This part turns on a robot's vertical axis and carries its shoulder; heights are from the base's underside, other places from that axis. Below, at 178 mm, it sits on a gearbox case with a 270 mm spigot and 16 M12 screws on 296 mm, over which a 250 mm gear runs in oil at 213 to 231 mm, driven by an upright motor at 260 mm height, 90 mm back and 120 mm left; the level shoulder axis lies 175 mm forward and 495 mm up, with a gearbox case on a face 24 mm to the right (250 mm spigot, 16 M12 on 276 mm) and a motor on a face 45 mm to the left. A fixed 60 mm cable tube rises through the lower gearbox and its gear to 254 mm, and needs an 80 mm shaft seal, 8 mm wide, above the gear. The arm swings from 90 degrees back to 150 forward, and just past each end its lug meets a 48 mm damper on a 25 mm pin, 182 mm from the shoulder axis. For the vertical axis, a lug at the front strikes the base's stop toggle, which stands at the back, up to 195 mm high, and reaches in to 193 mm from the axis. A cable bracket takes two M10 in the deck, 62 mm back, 100 and 145 mm right. Both motors have 110 mm spigots and four M10 on 165 mm, peak torques are 4,900 N m below and 7,400 N m at the shoulder, our boring head stops at 100 mm, and 1,500 are needed a year.

Two gearboxes at right angles have to stay true under 7,400 N m, and the gear over the lower one needs an oil room. A single ductile iron casting gives both. It is sand-cast on its side, with a core for each gearbox.

A round skirt covers the lower gearbox. From its rim the column draws in and rises to the shoulder's ring, with walls of 11 mm. Behind the column the deck stays open for the upright motor. The oil room has a radius of 131 mm, 6 mm more than the gear.

At the shoulder's peak each case screw passes 7,400 / (16 × 0.138) = 3.4 kN, which the clamped faces hold by friction.

All four registers are wider than the boring head can cut, so they are ground to H7. At the shoulder, the motor's register runs right through to the gearbox's, and both can be ground in line.

CAD program (build123d, mm):

```python
"""Frame."""

import math
from bisect import bisect
from collections import namedtuple
from functools import cache
from itertools import accumulate
from build123d import *

X, Y, Z, ORIGIN = Vector(1, 0, 0), Vector(0, 1, 0), Vector(0, 0, 1), Vector(0, 0, 0)
BOTH = (-1, 1)
CARBIDE_POINT = 0.182
Cut = namedtuple("Cut", "kind at way d depth over point", defaults=(0, 0, CARBIDE_POINT))
Motor = namedtuple("Motor", "square length flange pcd bolt pilot shaft reach")
Reducer = namedtuple("Reducer", "flange body output length front back bolt case_pcd case_bolts output_pcd output_bolts sunk", defaults=(0,))
Gear = namedtuple("Gear", "module teeth shift width bore hub hub_length key", defaults=(0, 0, 0, None))
Bearing = namedtuple("Bearing", "bore outside width cup", defaults=(0,))


def polar(radius, angle, way=Z):
    """A step square to way, turned about the X, Y or Z axis from the next one."""
    first, second = (Y, Z) if way.X else (Z, X) if way.Y else (X, Y)
    return (first * math.cos(math.radians(angle)) + second * math.sin(math.radians(angle))) * radius


def ring(centre, way, pcd, count, start=0):
    return [Vector(centre) + polar(pcd / 2, start + 360 * k / count, way) for k in range(count)]


def zero_notch(start, end, way, depth):
    """One of a pair across a joint. With the axis at 0 one blade drops into both, and the turn counter is set there."""
    return Cut("slot", [start - way * depth, end - way * depth], way, NOTCH, 0, depth + 1)


SHOULDER = Vector(175, 0, 495)
RANGES = ((-180, 180), (-90, 150), (-180, 75), (-400, 400), (-125, 120), (-400, 400))
PITCH = {3: 0.5, 4: 0.7, 5: 0.8, 6: 1, 8: 1.25, 10: 1.5, 12: 1.75, 16: 2}
PORT_PITCH = {12: 1.5, 13.16: 1.337}  # M12 x 1.5 oil ports and G1/4 air ports
OIL_PORT, AIR_PORT = PORT_PITCH
CLEARANCE = {3: 3.4, 4: 4.5, 5: 5.5, 6: 6.6, 8: 9, 10: 11, 12: 13.5, 16: 17.5}
COUNTERBORE = {5: 9.5, 6: 11, 8: 14.5, 10: 18, 12: 22, 16: 36}
DRAFT = 1.5
STOCK = 4
LEAD_IN = 0.6
BORE_H7 = 0.02
FACE_GROOVE_DEPTH = 1.6
FACE_GROOVE_WIDTH = 2.5
NOTCH, NOTCH_DEPTH = 4, 2  # the zero notches of all six axes
MAIN_MOTOR = Motor(140, 225, 16, 165, 10, 110, 24, 40)
PILOT_LENGTH = 7
SWING_REDUCER = Reducer(320, 270, 230, 100, 55, 78, 12, 296, 16, 190, 12)
SHOULDER_REDUCER = Reducer(300, 250, 215, 106, 40, 66, 12, 276, 16, 180, 16)
DECK_SEAL = Bearing(60, 80, 8)
SWING_PINION, CENTRE_WHEEL = Gear(2.5, 22, 0, 20, 24, 40, 14), Gear(2.5, 98, 0, 18, 72)


def centres(a, b):
    return a.module * (a.teeth + b.teeth) / 2


DAMPER = (48, 32)
DAMPER_PIN = (25, 36)
SWING_FACE = 100
FRAME_BOTTOM, DECK = SWING_FACE + SWING_REDUCER.back, 260
SHOULDER_FACE, RING_FLOOR, SHOULDER_MOTOR_FACE = -90, 19, 45
RING_FACE = SHOULDER_FACE + SHOULDER_REDUCER.back
SWING_MOTOR_ANGLE = 127
SWING_MOTOR_AT = polar(centres(SWING_PINION, CENTRE_WHEEL), SWING_MOTOR_ANGLE) + Z * DECK
SKIRT = [(0, FRAME_BOTTOM - 2.4), (168, FRAME_BOTTOM - 2.4), (170, 184, 5), (190, 194, 6), (190, 208, 8), (150, 222), (0, 226)]
GEAR_ROOM = [(0, 118), (131, 124), (131, 236, 5), (34, 236), (34, 298), (0, 300)]
FRAME_COLUMN = [(200, -187, 187, -187, 187, 2), (214, -178, 188, -180, 179, 2), (232, -156, 196, -163, 158, 2.1), (258, -116, 212, -134, 124, 2.3), (286, -60, 237, -110, 103, 2.6),
                (320, 10, 272, -93, 95, 3.1), (360, 40, 306, -86, 90, 3.5), (410, 44, 332, -84, 86, 3.5), (440, 40, 330, -84, 84, 3.5)]
COLUMN_BACK, FRAME_WALL = 46, 11  # behind the column, the deck is open for the harness and the motor of axis 1
FRAME_RING = [(0, RING_FACE - STOCK), (161, RING_FACE - STOCK, 3), (162, 0), (161, 24, 4), (152, 28, 4), (150, 80, 10), (141, 93, 3), (0, 93)]
MOTOR_WELL = [(0, SHOULDER_MOTOR_FACE + STOCK), (131, SHOULDER_MOTOR_FACE + STOCK, 6), (134, 100), (0, 100)]
MOTOR_PAD, BRACKET_PAD = (-170, -10, 207, 268, 196), (-94, -12, 204, 268, 168)  # rear, front, bottom, top, reach
PINION_PAD = (-148, -32, 198, 224, 175)  # it joins the motor's pad to the skirt, and is the oil-tight wall round the pinion's well
LUG_RADIUS = 182
LUG_ANGLE = -50
LUG_LEAD = 15
SHOULDER_DAMPER_ANGLES = (RANGES[1][0] + LUG_ANGLE - LUG_LEAD, RANGES[1][1] + LUG_ANGLE + LUG_LEAD)
SHOULDER_DAMPERS = [SHOULDER + Y * RING_FACE + polar(LUG_RADIUS, a, Y) for a in SHOULDER_DAMPER_ANGLES]
SWING_LUG, SWING_LUG_ROOT = (222, 20, 212), (200, 160, 60)  # reach, width, top; where it starts to widen, where it ends, and its width there
BRACKET_HOLES = [Vector(-62, y, DECK) for y in (-100, -145)]
FRAME_CUTS = {
    "underside": Cut("face", [Z * FRAME_BOTTOM], -Z, 2 * SWING_LUG[0] + 4, 250, 6),
    "reducer 1 register": Cut("bore", [Z * FRAME_BOTTOM], -Z, SWING_REDUCER.body + BORE_H7, 24),
    "reducer 1 threads": Cut("tap", ring(Z * FRAME_BOTTOM, Z, SWING_REDUCER.case_pcd, SWING_REDUCER.case_bolts), -Z, 12, 20),
    "seal face": Cut("pocket", [Z * 238], -Z, 96, 0, 3),
    "seal bore": Cut("bore", [Z * 238], -Z, DECK_SEAL.outside, DECK_SEAL.width + 1),
    "deck": Cut("face", [Vector(-111, 14, DECK)], Z, (210, 460, 40), 0, 9),
    "motor 1 register": Cut("bore", [SWING_MOTOR_AT], Z, MAIN_MOTOR.pilot + BORE_H7, PILOT_LENGTH + 1),
    "pinion well": Cut("pocket", [SWING_MOTOR_AT], Z, 64, 50),
    "motor 1 threads": Cut("tap", ring(SWING_MOTOR_AT, Z, MAIN_MOTOR.pcd, 4, 45), Z, 10, 17),
    "bracket threads": Cut("tap", BRACKET_HOLES, Z, 10, 17),
    "axis 1 oil ports": Cut("port", [Vector(-112, 22, DECK), Vector(-72, -40, DECK)], Z, OIL_PORT, 26),
    "ring face": Cut("pocket", [SHOULDER + Y * RING_FACE], -Y, 308, 0, STOCK),
    "reducer 2 register": Cut("bore", [SHOULDER + Y * RING_FACE], -Y, SHOULDER_REDUCER.body + BORE_H7, RING_FLOOR - RING_FACE),
    "reducer 2 threads": Cut("tap", ring(SHOULDER + Y * RING_FACE, Y, SHOULDER_REDUCER.case_pcd, SHOULDER_REDUCER.case_bolts), -Y, 12, 22),
    "damper seats": Cut("spot", SHOULDER_DAMPERS, -Y, DAMPER[0] + 2, 0, 78),
    "damper pin holes": Cut("ream", SHOULDER_DAMPERS, -Y, *DAMPER_PIN),
    "motor 2 face": Cut("pocket", [SHOULDER + Y * SHOULDER_MOTOR_FACE], Y, 246, 0, STOCK),
    "motor 2 register": Cut("bore", [SHOULDER + Y * RING_FLOOR], -Y, MAIN_MOTOR.pilot + BORE_H7, SHOULDER_MOTOR_FACE - RING_FLOOR + 0.5),  # runs through, to be ground in line with the reducer's
    "motor 2 lead-in": Cut("lead", [SHOULDER + Y * SHOULDER_MOTOR_FACE], Y, MAIN_MOTOR.pilot, PILOT_LENGTH),
    "motor 2 threads": Cut("tap", ring(SHOULDER + Y * SHOULDER_MOTOR_FACE, Y, MAIN_MOTOR.pcd, 4, 45), Y, 10, 17),
    "axis 2 oil ports": Cut("port", ring(SHOULDER + Y * SHOULDER_MOTOR_FACE, Y, 210, 2), Y, OIL_PORT, 27),
    "axis 1 notch": zero_notch(Vector(168, 0, FRAME_BOTTOM), Vector(SWING_LUG[0] + 2, 0, FRAME_BOTTOM), -Z, NOTCH_DEPTH),
    "axis 2 notch": zero_notch(*[SHOULDER + Y * (RING_FACE - STOCK) + polar(r, LUG_ANGLE, Y) for r in (152, 164)], -Y, NOTCH_DEPTH),
}
PORT_THREAD = 15


def on(point, way):
    """The plane through a point that looks along an axis."""
    return Plane(origin=point, x_dir=Y if way.X else X, z_dir=way)


def outline(points, blend=0):
    """A flat face through (x, y) or (x, y, corner radius)."""
    with BuildSketch(mode=Mode.PRIVATE) as sketch:
        area = sum(a[0] * b[1] - a[1] * b[0] for a, b in zip(points, [*points[1:], points[0]]))
        Polygon(*[p[:2] for p in (points if area > 0 else points[::-1])], align=None)
        for x, y, *radius in points:
            if size := radius[0] if radius else blend:
                fillet(sketch.vertices().sort_by_distance((x, y, 0))[0], size)
    return sketch.face()


def panel(size, corner=0, at=(0, 0)):
    return outline([(at[0] + a * size[0] / 2, at[1] + b * size[1] / 2) for a, b in ((-1, -1), (1, -1), (1, 1), (-1, 1))], corner)


def span(x0, x1, y0, y1, corner=0):
    return panel((abs(x1 - x0), abs(y1 - y0)), corner, ((x0 + x1) / 2, (y0 + y1) / 2))


def disc(d, at=(0, 0)):
    return Face(Wire.make_circle(d / 2, Plane((at[0], at[1], 0))))


def lobed(lobes, plane=Plane.XY, inset=0):
    """The face inside a band laid anticlockwise round circles, as that plane sees them."""
    circles = [(Vector(p.dot(plane.x_dir), p.dot(plane.y_dir)), r - inset) for p, r in lobes]
    pairs = list(zip(circles, [*circles[1:], circles[0]]))
    normals = [math.degrees(math.atan2((b - a).Y, (b - a).X) - math.acos((r - s) / (b - a).length)) for (a, r), (b, s) in pairs]
    edges = []
    for k, ((a, r), (b, s)) in enumerate(pairs):
        start, turn = normals[k - 1], (normals[k] - normals[k - 1]) % 360
        edges.append(Edge.make_three_point_arc(*[a + polar(r, start + turn * f) for f in (0, 0.5, 1)]))
        edges.append(Edge.make_line(a + polar(r, normals[k]), b + polar(s, normals[k])))
    return Face(Wire(edges))


def prism(face, start, end, plane=Plane.XY, mode=Mode.ADD, taper=0):
    """A face extruded from one height over a plane to another."""
    placed = plane.offset(start) * face
    return extrude(placed if end > start else -placed, abs(end - start), taper=taper, mode=mode)


def drafted(face, below, above, plane=Plane.XY, mode=Mode.ADD, draft=DRAFT):
    """A pad that narrows to both sides of a mould's parting."""
    with BuildPart(mode=Mode.PRIVATE) as pad:
        for end in (below, above):
            prism(face, 0, end, plane, taper=draft)
    add(pad.part, mode=mode)


def turned(profile, plane=Plane.XY, mode=Mode.ADD):
    """A profile of (radius, height) revolved about a plane's normal."""
    revolve(plane.location * (Plane.XZ * outline(profile)), Axis(plane.origin, plane.z_dir), mode=mode)


def rod(d, start, end, plane=Plane.XY, mode=Mode.ADD):
    prism(disc(d), start, end, plane, mode)


def pilot_hole(cut):
    """Diameter and depth of the hole that is drilled for a thread or a reamer."""
    if cut.kind == "port":
        return round(cut.d - PORT_PITCH[cut.d], 1), cut.depth
    if cut.kind == "ream":
        return cut.d - 0.2, cut.depth + 1
    return round(cut.d - PITCH[cut.d] + 0.01, 1), cut.depth + 2 * PITCH[cut.d]


def cut_profile(cut):
    r, top = cut.d / 2, cut.over
    if cut.kind in ("tap", "port", "ream"):
        (pilot, deep), full = pilot_hole(cut), PORT_THREAD if cut.kind == "port" else cut.depth
        return [(0, top), (r, top), (r, -full), (pilot / 2, -full), (pilot / 2, -deep), (0, -deep - cut.point * pilot)]
    if cut.kind == "bolt":
        seat = [(COUNTERBORE[cut.d] / 2, top), (COUNTERBORE[cut.d] / 2, 0)] if top else []
        return [(0, top), *seat, (CLEARANCE[cut.d] / 2, 0), (CLEARANCE[cut.d] / 2, -cut.depth - 0.5), (0, -cut.depth - 0.5)]
    if cut.kind == "bore":
        return [(0, top + 0.1), (r + LEAD_IN, top + 0.1), (r + LEAD_IN, 0), (r, -LEAD_IN), (r, -cut.depth), (0, -cut.depth)]
    if cut.kind == "lead":
        return [(0, 0), (r + LEAD_IN, 0), (r - LEAD_IN, -2 * LEAD_IN), (0, -2 * LEAD_IN)]
    if cut.kind == "spigot":
        return [(r, 0), (cut.depth / 2, 0), (cut.depth / 2, top), (r - LEAD_IN, top), (r, top - LEAD_IN)]
    if cut.kind == "face":
        return [(cut.depth / 2, 0), (r, 0), (r, top), (cut.depth / 2, top)]
    return [(0, top), (r, top), (r, -cut.depth), (0, -cut.depth - cut.point * cut.d * (cut.kind == "drill"))]


def groove_line(d, grow=0):
    """The face inside the middle line of a face groove: a circle, or a rounded oblong."""
    return panel((d[0] + grow, d[1] + grow), d[2] + grow / 2) if isinstance(d, tuple) else disc(d + grow)


def machined(cuts):
    """Takes each machined feature off the piece, as one pattern."""
    for cut in cuts.values():
        places = [on(p, cut.way).location for p in cut.at]
        with BuildPart(mode=Mode.PRIVATE) as cutter:
            if cut.kind == "slot":
                places = [Location()]
                for a, b in zip(cut.at[::2], cut.at[1::2]):
                    prism(lobed([(ORIGIN, cut.d / 2), (b - a, cut.d / 2)], on(a, cut.way)), 0, cut.over, on(a, cut.way))
            elif cut.kind == "groove":
                prism(groove_line(cut.d, FACE_GROOVE_WIDTH) - groove_line(cut.d, -FACE_GROOVE_WIDTH), -FACE_GROOVE_DEPTH, 0)
            elif isinstance(cut.d, tuple):
                prism(panel(cut.d, *cut.d[2:]), 0, cut.over)
            else:
                turned(cut_profile(cut))
        with Locations(*places):
            add(cutter.part, mode=Mode.SUBTRACT)


def section(x, y0, y1, z0, z1, n, slope):
    """The outline across X, widest at z = 0 and drafted from there. n: 2 is an ellipse, 6 nearly square."""
    y, half, edges = (y0 + y1) / 2, (y1 - y0) / 2, []
    for high in (z1, z0):
        lean = min(slope * abs(high), 0.6 * half)
        turns = [k * math.pi / 400 for k in range(401)]
        rise = [abs(math.sin(t)) ** (2 / n) if 0 < k < 400 else 0 for k, t in enumerate(turns)]
        fine = [Vector(x, y + (half - lean * r) * math.copysign(abs(math.cos(t)) ** (2 / n), math.cos(t)), high * r) for t, r in zip(turns, rise)]
        run = [0, *accumulate((b - a).length for a, b in zip(fine, fine[1:]))]
        spots = [(bisect(run, s := run[-1] * k / 12) - 1, s) for k in range(1, 12)]
        points = [fine[0], *(fine[i] + (fine[i + 1] - fine[i]) * ((s - run[i]) / (run[i + 1] - run[i])) for i, s in spots), fine[-1]]
        ways = [Vector(0, -lean, way * high).normalized() * (run[-1] / 12) for way in (1, -1)]
        edges.append(Edge.make_spline(points, ways, parameters=list(range(13)), scale=False))
    return Wire(edges)


def even(rows):
    """Rows at even steps, on curves that pass through the given ones and never overshoot them."""
    steps = [math.hypot(b[0] - a[0], max(abs(v - u) for u, v in zip(a[1:5], b[1:5]))) for a, b in zip(rows, rows[1:])]
    rates = [[(v - u) / h for u, v in zip(a, b)] for a, b, h in zip(rows, rows[1:], steps)]
    slopes = [rates[0], *([2 * p * q / (p + q) if p * q > 0 else 0 for p, q in zip(a, b)] for a, b in zip(rates, rates[1:])), rates[-1]]
    result, count = [], min(max(round(sum(steps) / 25), 10), 48)
    for i in range(count):
        s, k = i * sum(steps) / (count - 1), 0
        while k < len(steps) - 1 and s > steps[k]:
            s, k = s - steps[k], k + 1
        t, h = s / steps[k], steps[k]
        result.append([(1 + 2 * t) * (1 - t) ** 2 * a + t * (1 - t) ** 2 * h * p + t * t * (3 - 2 * t) * b + t * t * (t - 1) * h * q
                       for a, b, p, q in zip(rows[k], rows[k + 1], slopes[k], slopes[k + 1])])
    return result


def sculpted(rows, plane=Plane.XY, wall=0):
    """A smooth solid along a plane's X through rows (x, y0, y1, z0, z1, n); with a wall, the room inside it."""
    near = [(rows[max(k - 1, 0)], rows[min(k + 1, len(rows) - 1)]) for k in range(len(rows))]
    rows = [(r[0], *(r[i] + wall * math.hypot(1, (b[i] - a[i]) / (b[0] - a[0])) * (1 if i % 2 else -1) for i in range(1, 5)), r[5]) for r, (a, b) in zip(rows, near)]
    return Solid.make_loft([plane * section(*r, math.tan(math.radians(DRAFT))) for r in even(rows)])


UPRIGHT = Plane(origin=ORIGIN, x_dir=Z, z_dir=Y)  # up, forward, and to the left


@cache
def frame_outside():
    with BuildPart() as frame:
        add(sculpted(FRAME_COLUMN, UPRIGHT))
        for side in BOTH:
            prism(outline([(DECK + 2, -260), (DECK + 2, COLUMN_BACK - 4, 6), (SHOULDER.Z, COLUMN_BACK + 12), (SHOULDER.Z, -260)]), 0, side * 200, UPRIGHT, Mode.SUBTRACT, -DRAFT)
        swept = [tuple(SHOULDER + polar(r, a, Y))[::-2] for r, a in ((0, 0), (230, SHOULDER_DAMPER_ANGLES[0]), (330, -110), (330, -20), (330, 70), (230, SHOULDER_DAMPER_ANGLES[1]))]
        prism(outline(swept), RING_FACE - STOCK, -120, UPRIGHT, Mode.SUBTRACT, -DRAFT)  # the way of the lower arm's lug
        turned([(0, RING_FACE - STOCK), (156, RING_FACE - STOCK), (159, -120), (0, -120)], on(SHOULDER, Y), Mode.SUBTRACT)
        turned(FRAME_RING, on(SHOULDER, Y))
        for angle in SHOULDER_DAMPER_ANGLES:
            drafted(lobed([(SHOULDER + polar(LUG_RADIUS, angle, Y), 28), (SHOULDER + polar(125, angle, Y), 34)], UPRIGHT), RING_FACE - STOCK, 21, UPRIGHT)
        turned(MOTOR_WELL, on(SHOULDER, Y), Mode.SUBTRACT)
        turned(SKIRT)
        for (rear, front, bottom, top, reach), side in ((MOTOR_PAD, 1), (PINION_PAD, 1), (BRACKET_PAD, -1)):
            with BuildPart() as pad:
                prism(span(bottom, top, rear, front), 0, side * reach, UPRIGHT, taper=DRAFT)
                fillet(pad.faces().sort_by(Axis.Y)[-(side > 0)].edges().sort_by(Axis.X)[::3], 22)
        (reach, width, top), (neck, root, wide) = SWING_LUG, SWING_LUG_ROOT
        flank = [(reach - 0.3, width / 2, 4), (neck, width / 2, 8), (root, wide / 2, 0)]
        with BuildPart():
            prism(outline([(reach, 0), *flank, *[(x, -y, r) for x, y, r in flank[::-1]]]), FRAME_BOTTOM - STOCK, top + 1)
            drafted(span(FRAME_BOTTOM - 3, top, root - 5, reach + 5), -wide, wide, UPRIGHT, Mode.INTERSECT)
    return frame.part


@cache
def frame_cores():
    with BuildPart() as gear_room:
        add(sculpted(FRAME_COLUMN[:-1], UPRIGHT, FRAME_WALL))
        prism(span(214, 405, COLUMN_BACK + FRAME_WALL + 2, 340), -112, 112, UPRIGHT, Mode.INTERSECT)
        prism(outline([(420, 350), (385, 350), (385, 190), (310, 150), (258, 30), (420, 30)]), -120, 4, UPRIGHT, Mode.SUBTRACT)  # under the lug's way and the dampers
        turned([(0, -120), (170, -120), (170, -10), (154, 12), (146, 120), (0, 120)], on(SHOULDER, Y), Mode.SUBTRACT)
        rod(46, 0, DAMPER_PIN[1] + 11, on(SHOULDER_DAMPERS[0], Y), Mode.SUBTRACT)
        turned(GEAR_ROOM)
        prism(lobed([(ORIGIN, 45), (SWING_MOTOR_AT, 44)]), 214, GEAR_ROOM[3][1])
    with BuildPart() as reducer_room:
        radius, floor = SHOULDER_REDUCER.body / 2 - STOCK, RING_FACE + FRAME_CUTS["reducer 2 register"].depth - STOCK
        turned([(0, -70), (radius - 2, -70), (radius, 0), (radius - 1, floor, 5), (45, floor), (43, 85), (0, 85)], on(SHOULDER, Y))
    return gear_room.part, reducer_room.part


outside = frame_outside()
cores = frame_cores()
cuts = FRAME_CUTS

with BuildPart() as casting:
    add(outside)
    for core in cores:
        add(core, mode=Mode.SUBTRACT)
    machined(cuts)

result = casting.part
```
